This part closes the back of a robot's head and gives the wig its shape. The datum is the top of the head's inner deck, on the head's turning axis. The deck has three upright faces to fix to, 5 mm up: 41 mm to each side at 28 mm behind the axis, and one 52 mm behind on the middle line. Each has a 2.3 mm pilot hole for a 2.9 × 9.5 mm tapping screw. The front half of the skull and the face's skin end 6 mm in front of the axis; only the skin's soft ears reach further back, to about 9 mm behind it. The head's surface is given: 138 mm wide, reaching 77 mm back and 152 mm up. A circuit board and its plugs fill the space to about 31 mm above the deck. A 180 g wig is pulled on by hand and taped down. Technicians open the head for service. Annual need: 20.

It is a light dome that carries a wig, so one sintered nylon shell with a 2.2 mm wall does the job; 20 a year don't justify a mould. Hair hides it, so it stays unpainted.

The outside follows the given head exactly, without an allowance for skin, because the face's skin ends where the cap begins. The front edge stops 0.25 mm behind that line, so the cap doesn't press on the front half. A plain edge would meet the ears: from 20 to 49 mm above the deck, their roots would run up to 2 mm into its outside. So the edge has a notch on each side, through the wall, 4 mm deep and from 17 to 52 mm up.

Three square feet, 10 × 10 mm, run inward from the wall to the deck's upright faces. Two at the sides and one behind aren't in line, so the cap can't rock when the wig is pulled on. Each has a 3.4 mm hole with a 3 mm floor, and a 6.4 mm bore from outside that sinks the screw's head below the surface, where it can't catch the wig's net. All three screws are reached from outside, and the cap then comes off to the rear, clear of the board.

CAD program (CadQuery, mm):

```python
"""Skull cap. The origin lies on the head's turning axis, 1540.5 mm below the deck's top (DECK_TOP); y points back and z up."""

import math
from functools import cache
import cadquery as cq

SEAM = 0.25
HEAD_ROWS = ((1493, -11, 11, -72, 4, 2.2), (1496, -19, 19, -81, 14, 2.2), (1501, -28, 28, -86.5, 26, 2.1), (1510, -39.5, 39.5, -90, 42, 2), (1524, -52, 52, -91, 54, 2), (1540, -61, 61, -93, 61, 2.1),
             (1557, -66, 66, -93, 68, 2.3), (1576, -68, 68, -92, 73, 2.5), (1596, -69, 69, -91, 76, 2.6), (1614, -69, 69, -95, 77, 2.6), (1640, -67, 67, -91, 74, 2.5),
             (1660, -60, 60, -81, 65, 2.3), (1677, -46, 46, -63, 48, 2.1), (1688, -28, 28, -41, 26, 2), (1693, -12, 12, -21, 7, 2))
SKIN_EDGE_Y = -6
POST_FLOOR = 3
DECK_TOP = 1540.5
DECK_EDGE = ((0, -84), (20, -80), (32, -71), (41, -50), (41, 34), (30, 48), (0, 52))
SKULL_LUGS = {"front": -42, "rear": 28}
SKULL_WALL = 2.2
EAR_NOTCH_DEPTH, EAR_NOTCH_Z = 4, (17, 52)  # from the front edge; heights above the deck


@cache
def row_at(rows, z):
    """x0, x1, y0, y1 and fullness at z, on curves that never overshoot the rows."""
    k = min(max(sum(r[0] <= z for r in rows) - 1, 0), len(rows) - 2)
    step = rows[k + 1][0] - rows[k][0]
    t = (z - rows[k][0]) / step

    def rate(i, c):
        return (rows[i + 1][c] - rows[i][c]) / (rows[i + 1][0] - rows[i][0])

    def slope(i, c):
        p, q = rate(max(i - 1, 0), c), rate(min(i, len(rows) - 2), c)
        return 2 * p * q / (p + q) if p * q > 0 else 0

    if not 0 <= t <= 1:
        return [rows[k][c] + rate(k, c) * t * step for c in range(1, 6)]
    return [(1 - t) ** 2 * ((1 + 2 * t) * rows[k][c] + t * step * slope(k, c)) + t * t * ((3 - 2 * t) * rows[k + 1][c] + (t - 1) * step * slope(k + 1, c)) for c in range(1, 6)]


def point(rows, angle, z, off=0):
    """The point of a form at an angle from its front, or of the surface that lies off outside it."""
    *sides, n = row_at(rows, z)
    below, above = row_at(rows, z - 6), row_at(rows, z + 6)
    x0, x1, y0, y1 = (s + way * off * min(math.hypot(1, (b - a) / 12), 3) for s, a, b, way in zip(sides, below, above, (-1, 1, -1, 1)))
    u, v = math.sin(math.radians(angle)), math.cos(math.radians(angle))
    k = (abs(u) ** n + abs(v) ** n) ** (-1 / n)
    return cq.Vector((x0 + x1 + (x1 - x0) * k * u) / 2, (y0 + y1 - (y1 - y0) * k * v) / 2, z)


def spread(a, b, step):
    count = max(3, math.ceil(abs(b - a) / step))
    return [a + (b - a) * k / count for k in range(count + 1)]


def curve(points):
    return cq.Edge.makeSpline(points, periodic=True, parameters=list(range(len(points) + 1)))


def lofted(rows, z0, z1, off=0, step=16, around=24):
    """A form as a solid from z0 to z1."""
    wires = [cq.Wire.assembleEdges([curve([point(rows, 173 + 360 * k / around, z, off) for k in range(around)])]) for z in spread(z0, z1, step)]
    return cq.Workplane(obj=cq.Solid.makeLoft(wires))


def block(x0, x1, y0, y1, z0, z1):
    return cq.Workplane("XY").box(x1 - x0, y1 - y0, z1 - z0, centered=False).translate((x0, y0, z0))


def post_hole(seat, d=3, floor=POST_FLOOR):
    """Clearance and counterbore of a screw that holds a shell's post down on a seat."""
    clearance = cq.Workplane(seat).workplane(offset=-1).circle(d / 2 + 0.2).extrude(floor + 2)
    counterbore = cq.Workplane(seat).workplane(offset=floor).circle(d + 0.2).extrude(150 - floor)
    return clearance.union(counterbore)


def skull_seats(name):
    """Where a half of the skull is screwed to the deck's lugs: from both sides, and the cap from behind too."""
    sides = [cq.Plane(origin=(s * DECK_EDGE[3][0], SKULL_LUGS[name], DECK_TOP + 5), xDir=(0, 0, 1), normal=(s, 0, 0)) for s in (1, -1)]
    return sides + [cq.Plane(origin=(*DECK_EDGE[-1], DECK_TOP + 5), xDir=(0, 0, 1), normal=(0, 1, 0))] * (name == "rear")


def skull_lug(seat, reach, down):
    """A square lug that runs so far outward from a seat."""
    return cq.Workplane(seat).center((5 - down) / 2, 0).rect(5 + down, 10).extrude(reach)


top, seats = HEAD_ROWS[-1][0], skull_seats("rear")

inside = lofted(HEAD_ROWS, DECK_TOP - 1, top - SKULL_WALL, -SKULL_WALL, 7)
for seat in seats:
    inside = inside.cut(skull_lug(seat, 40, 7))

shell = lofted(HEAD_ROWS, DECK_TOP, top, 0, 7).cut(inside)
for seat in seats:
    shell = shell.cut(post_hole(seat))
shell = shell.cut(block(-80, 80, SKIN_EDGE_Y, SKIN_EDGE_Y + SEAM + EAR_NOTCH_DEPTH, *(DECK_TOP + z for z in EAR_NOTCH_Z)))  # room for the roots of the skin's ears

# What lies behind the seam
result = shell.intersect(block(-100, 100, SKIN_EDGE_Y + SEAM, 100, DECK_TOP - 10, top + 10))
```
